Each low-voltage terminal of our oil-filled 400 kVA transformer is an M20 copper stem through a 45 mm hole in the steel cover. We need the insulator below the cover. It centres the stem, and it stops the stem from turning when a fitter tightens the nuts on top.

Heights are from the cover's underside, downward:
- A 2 mm cushion, 58 outside and 44 inside, lies against the cover.
- The upper insulator's spigot, 43 across, ends at 12.
- Two steel strips on the cover, 60 apart and 12.7 high, stand either side to take the torque.
- The stem's collar is 37 across with two flats at 30. It reaches from 32 to 46, with a 2 mm cushion on top. Its flats stand at right angles to the strips.
- The connecting lead starts at 46.

The nuts pull the collar upward. The stem is at up to 231 V to earth, in oil at -25 to 100 °C. Yearly need: 1600.

The part must insulate, take the nuts' pull and pass a spanner's torque from collar to strips. I choose glazed porcelain, which hot oil does not soften. It is pressed, because the die forms the flats and the keyed pocket directly, and 1600 a year justify one.

The body is 70 across and 40 high, with two outer flats 58 apart between the strips. The pocket below is 12 deep and 39 across, with flats at 31. With the cushion in place, 10 mm of the collar sits in it.

Firing scatters sizes, so I allow 3%. Flats fired large reach 59.7 and still enter the 60 gap; a pocket fired small is 30.1 and still takes the 30 collar.

The upper recess is 45 across and 14 deep. It leaves 4 mm under the spigot, so the pull goes through the rim and cushion, not the spigot's end. A web of 13.9 mm remains between recess and pocket, with a 22 mm bore for the stem.

The model, in CadQuery:

```python
"""LV lower porcelain. Passes a spanner's torque from the stem's collar to the cover's key strips; its flats have room for 3% of scatter in firing.

z = 0 is its upper face, 2 below the cover's underside, and z runs upward. Only LV_SPIGOT_Z and LV_LOWER_TOP are heights from the cover's top.
"""

import math

import cadquery as cq

COVER_T = 7.94
CUSHION_T = 2
LV_BORE_R, LV_SPIGOT_R, LV_SPIGOT_Z, LV_LOWER_H = 11, 21.5, -20, 28
LV_RECESS_D, LV_RECESS_FLATS, LV_RECESS_H = 39, 31, 12  # the lower porcelain keeps the stem from turning
LV_LOWER_R, LV_LOWER_FLATS = 35, 58  # and two strips under the cover keep the porcelain from turning
LV_LOWER_TOP = -COVER_T - CUSHION_T

recess, floor, foot = LV_SPIGOT_R + 1, LV_SPIGOT_Z - LV_LOWER_TOP - 4, -LV_LOWER_H - LV_RECESS_H

body = (
    cq.Workplane("XY", origin=(0, 0, foot))
    .circle(LV_LOWER_R)
    .extrude(-foot)
    .faces("<Z").edges().fillet(4)
    .faces(">Z").edges().fillet(1)
)
spigot_recess = (
    cq.Workplane("XY", origin=(0, 0, floor))
    .circle(recess)
    .extrude(-floor)
    .faces("<Z").edges().fillet(2)
)
bore = cq.Workplane("XY", origin=(0, 0, foot)).circle(LV_BORE_R).extrude(-foot)

pocket_r, pocket_y = LV_RECESS_D / 2, LV_RECESS_FLATS / 2
pocket_x = math.sqrt(pocket_r**2 - pocket_y**2)
pocket = (
    cq.Workplane("XY", origin=(0, 0, foot))
    .moveTo(-pocket_x, -pocket_y)
    .lineTo(pocket_x, -pocket_y)
    .threePointArc((pocket_r, 0), (pocket_x, pocket_y))
    .lineTo(-pocket_x, pocket_y)
    .threePointArc((-pocket_r, 0), (-pocket_x, -pocket_y))
    .close()
    .extrude(LV_RECESS_H)
    .edges("|Z").fillet(2)
)
flats = cq.Workplane("XY", origin=(0, 0, foot)).box(
    LV_LOWER_FLATS, 3 * LV_LOWER_R, -foot, centered=(True, True, False)
)

result = body.cut(spigot_recess).cut(bore).cut(pocket).intersect(flats)
```
